We need a seat for the ball bearing at each end of a switchgear main shaft: 4,000 a year.

The datum is the inner face of the frame's 4 mm steel side sheet. The bearing is 47 mm outside, 25 bore and 12 wide, and its outer face lies 3 mm in from the sheet. The shaft's last hub begins 16 mm in, and the back wall passes 47 mm from the axis.

The sheet has a 40 mm hole on the same axis, closed by a snap-in cap. The cap's barbs measure 41 mm across and reach 2.5 mm past the sheet's inner face; they must stay free.

The worst load is about 3,300 N radially, each time the shaft is stopped. Four bearings share this shaft, so the seats must end up in line although the frame is welded. Indoor use.

The seat has to be true after the frame has been welded, so this is a plain steel ring, welded to the sheet and line-bored together with the other seats. S235 tube welds well and leaves little to turn away.

The ring is 56 mm outside, which leaves a 4.5 mm wall round the bearing. Over the seat, 3,300 N / (47 x 12 mm) is only 6 MPa; the wall is there for welding and boring.

A shoulder 3 mm long sets the bearing's distance from the sheet. Its bore is 43 mm: it backs the outer ring by 2 mm all round, and clears the cap's 41 mm barbs by 1 mm. The whole ring is 15 mm long, 1 mm short of the shaft's hub. A 0.5 mm chamfer at the mouth leads the bearing in.

The part in CadQuery (millimetres):

```python
"""End housing. Its shoulder keeps the bearing off the side, and leaves room for the barb of the shaft cap."""

import cadquery as cq

HOUSING_D = 56
BEARING_FIT = 0.02
END_SHOULDER = 3
BEARING_D = 47
BEARING_W = 12
LEAD_IN = 0.5

r, top = (BEARING_D - BEARING_FIT) / 2, END_SHOULDER + BEARING_W

result = (
    cq.Workplane("XZ")
    .polyline([
        (r - 2, 0),
        (HOUSING_D / 2, 0),
        (HOUSING_D / 2, top),
        (r + LEAD_IN, top),
        (r, top - LEAD_IN),
        (r, END_SHOULDER),
        (r - 2, END_SHOULDER),
    ])
    .close()
    .revolve(360, (0, 0, 0), (0, 1, 0))
)
```
